This inner cheek of a toy horse's thigh swings 34 degrees on a 3.6 mm post. With the post as datum, the top arm upright, x to the tail and z outward from the middle of the leg links, three links meet it. One, 2 mm thick, shares the post. One, 2 mm thick with a 2.9 mm eye, sits at (9, -0.3). The driving link, 1.5 mm thick with a 3.8 mm eye, sits at (0, 11.8) between z 1.25 and 2.75 and pushes with 1 N. An outer cheek closes at z 1.15. It has a 1.8 mm hole at (9, -0.3), open to z 4.1, and its inner face over the driving link is at z 2.9. A headed pin comes through it at the top, its six-sided shank, 1.94 mm over the corners, reaching in to z 1.2. The post's shoulder is at z -2.5. We need 100,000 a year.

Two layers of links pass through this thigh, so the seam goes between them, at z 1.15. The driving link lies on this half's outer face, and the two leg links run in a recess behind it. That keeps every feature in the mould's direction, as one ABS piece.

The plate runs from z -2.35 to 1.15. In the recess its floor is 1.2 mm thick, with 0.15 mm of play beside a 2 mm link.

The driving link turns on a short 3.6 mm journal that ends at z 2.9, against the outer cheek. A 1.8 mm hole through it takes the headed pin to a depth of 2.9 - 1.2 = 1.7 mm. Less the lead-ins of hole and pin, it grips over 1.7 - 0.15 - 0.25 = 1.3 mm.

Balancing 1 N at 11.8 mm takes 11.8 / 9 = 1.3 N at the rear joint. Its journal is 2.7 mm across and ends in a six-sided peg 2.85 mm long, which uses nearly the whole depth of the outer cheek's hole.

CAD program (build123d, mm):

```python
"""Thigh inner left."""

import cmath
import math
from build123d import *

WALL = 1.2
DRAFT = 1
FIT_DRAFT = 0.6
TIGHT = 0.09  # a peg's crush lands are this much over its hole
FIRM = 0.14  # the same where it keeps moving pieces on: still tight with peg and hole each 0.05 off
LAND = 6  # degrees of the round that each land keeps
PLAY = 0.2  # an eye is this much over its journal
END_PLAY = 0.15
LEAD_IN = 0.3
JOURNAL = 3.6
LEG_PEG = 2.7
PEG_HOLE = 1.8
FORE, HIND = -1, 1
TOP_ARM = {FORE: 10.3, HIND: 11.8}
SIDE_ARM = {FORE: 8.4, HIND: 9}
ARM_ANGLE = 92
LEG_LINK_T = 2
UPPER_LINK_T = 1.5
LOWER_LINK_T = 1.8
LOWER_HUB_T = 2.6
LEG_GAP = LEG_LINK_T / 2 + END_PLAY
LEG_HALF = LEG_GAP + WALL
CRANK_FACE = 13.1  # collar of the pin that drives the links, out from the horse's middle, as are UPPER_Z, LOWER_Z and LEG_Z
UPPER_Z = {FORE: CRANK_FACE + END_PLAY + UPPER_LINK_T / 2, HIND: CRANK_FACE + 2 * END_PLAY + 1.5 * UPPER_LINK_T}
LOWER_Z = {HIND: UPPER_Z[HIND] + (UPPER_LINK_T + LOWER_LINK_T) / 2 + END_PLAY}
LOWER_Z[FORE] = LOWER_Z[HIND] + LOWER_LINK_T + END_PLAY
LEG_Z = {FORE: CRANK_FACE - LEG_HALF, HIND: LOWER_Z[HIND] - LOWER_HUB_T / 2 - END_PLAY - LEG_HALF}
THIGH_GAP = UPPER_Z[HIND] + UPPER_LINK_T / 2 + END_PLAY - LEG_Z[HIND]
EYE = 5.6
SMALL_EYE = 4.7
PIN_LENGTH = 2.9
THIGH = [(-2.5, 12), (-1.6, 9.6), (0, 7.4), (0, 4.8), (-2, 2.5), (-3, 0), (-2, -2.3), (0.6, -3), (3.4, -2.2), (6.2, -2), (8.8, -2.7), (11, -1.6), (11.2, 1.4), (9.4, 5.8), (6.5, 10), (3.2, 13.2), (0.6, 14.4), (-1.6, 13.9)]
LEG_EDGE = 0.7


def polar(radius, angle):
    return cmath.rect(radius, math.radians(angle))


def xy(point):
    return (point.real, point.imag) if isinstance(point, complex) else tuple(point)


def normals(points, closed):
    """Unit vectors to the left of a run of points."""
    run = [complex(*xy(p)[:2]) for p in points]
    ways = [1 / (b - a).conjugate() for a, b in zip(run, run[1:] + run[:closed])]
    pairs = zip([ways[-1 if closed else 0]] + ways, ways + ways[-1:] * (not closed))
    return [1j * (a + b) / abs(a + b) for a, b in pairs]


def spans(points, inset=0, z=0, slope=(0, 0)):
    """Control points of each span of a smooth anticlockwise outline, set in by inset, on a plane through z."""
    inward = normals(points, True)
    knots = [(complex(*xy(p)) + inset * n, -1j * n) for p, n in zip(points, inward)]
    lift = lambda p: Vector(p.real, p.imag, z + slope[0] * p.real + slope[1] * p.imag)
    return [[lift(p) for p in (a, a + u * abs(b - a) * 0.34, b - v * abs(b - a) * 0.34, b)] for (a, u), (b, v) in zip(knots, knots[1:] + knots[:1])]


def cap(outline):
    return Face(Wire([Edge.make_bezier(*span) for span in outline]))


def wall_through(*outlines):
    return [Face.make_bezier_surface(list(net)) for net in zip(*outlines)]


def pillow(points, height, edge, wall=0, slope=(0, 0), lean=0.07):
    """A drafted solid on an outline, rounding over into its top; wall gives the room inside it."""
    edge -= 0.7 * wall
    profile = ((0, 0), (lean, 0.8), (lean + 0.05 * edge, 0.97), (edge, 1))
    outlines = [spans(points, wall + inset, rise * (height - wall), [rise * v for v in slope]) for inset, rise in profile]
    return Solid(Shell([cap(outlines[0]), *wall_through(*outlines), cap(outlines[-1])]))


def prism(face, z0, z1):
    return Solid.extrude(face.moved(Pos(0, 0, z0)), (0, 0, z1 - z0))


def turned(at, *steps):
    """A round feature along z through (diameter, z) steps."""
    outline = [(0, 0, steps[0][1]), *((d / 2, 0, z) for d, z in steps), (0, 0, steps[-1][1])]
    return Solid.revolve(Face(Wire.make_polygon(outline)), 360, Axis.Z).moved(Pos(*xy(at)))


def tip(d, z0, z1, lead=LEAD_IN):
    """Steps of a peg from z0 that ends at z1 with a lead-in."""
    return (d, z0), (d, z1 - math.copysign(lead, z1 - z0)), (d - 1.2 * lead, z1)


def mouth(d, z0, z1, lead=0.15):
    """Steps of a hole that opens at z0 with a lead-in."""
    return (d + 2 * lead, z0), (d, z0 + math.copysign(lead, z1 - z0)), (d, z1)


def hexagon(flats):
    return Face(Wire.make_polygon([xy(polar(flats / math.sqrt(3), 60 * k)) for k in range(6)]))


def peg(at, hole, z0, z1, tight=TIGHT):
    """A peg with six flats: the narrow lands between them crush in the round hole, which spares its wall."""
    flats = (hole + tight) * math.cos(math.radians(30 - LAND / 2))
    return (turned((0, 0), *tip(hole + tight, z0, z1, 0.25)) & prism(hexagon(flats), min(z0, z1) - 1, max(z0, z1) + 1)).moved(Pos(*xy(at)))


def pin_hole(at, top, bottom):
    """Grips a pin from the top; the rest is cored from below."""
    return turned(at, *mouth(PEG_HOLE, top, top - PIN_LENGTH), *cone(PEG_HOLE, top - PIN_LENGTH, bottom, -FIT_DRAFT)[1:])


def cone(d, z0, z1, draft=DRAFT):
    """Steps of a drafted round, d across at z0, that narrows toward z1."""
    return (d, z0), (d - 2 * abs(z1 - z0) * math.tan(math.radians(draft)), z1)


def cut(*tools):
    add(list(tools), mode=Mode.SUBTRACT)


def side_arm(end):
    return polar(SIDE_ARM[end], 90 - end * ARM_ANGLE)


def top_arm(end):
    return polar(TOP_ARM[end], 90)


def link_room(end, z0, z1):
    """Where the leg links swing in a shoulder or thigh."""
    with BuildSketch(mode=Mode.PRIVATE) as room:
        with Locations((0, -3.5)):
            Rectangle(30, 11)
        with Locations((0, 0), xy(side_arm(end))):
            Circle(EYE / 2 + 0.6)
        with Locations((-end * 3, 0)):
            Rectangle(6, EYE + 1.2)
    return prism(room.sketch.face(), z0, z1)


def link_peg(at, top):
    """A journal for a leg link, whose tip is pressed into the outer half."""
    return turned(at, (LEG_PEG, -LEG_GAP - 0.1), (LEG_PEG, LEG_GAP)).fuse(peg(at, PEG_HOLE, LEG_GAP, top, FIRM))


def bore(at, d):
    return turned(at, (d, -12), (d, 12))


with BuildPart() as plate:
    add(pillow(THIGH, LEG_GAP + LEG_HALF, LEG_EDGE).mirror(Plane.XY).moved(Pos(0, 0, LEG_GAP)))
    cut(link_room(HIND, -LEG_GAP, LEG_GAP + 1), bore((0, 0), JOURNAL + PLAY))
    under = THIGH_GAP - UPPER_LINK_T - 2 * END_PLAY
    add(link_peg(side_arm(HIND), THIGH_GAP + WALL - 0.1))
    add(turned(top_arm(HIND), (SMALL_EYE - 0.3, 0), (SMALL_EYE - 0.3, under), *tip(JOURNAL, under, THIGH_GAP, 0.2)))
    cut(pin_hole(top_arm(HIND), THIGH_GAP, -LEG_HALF))

result = plate.part
```
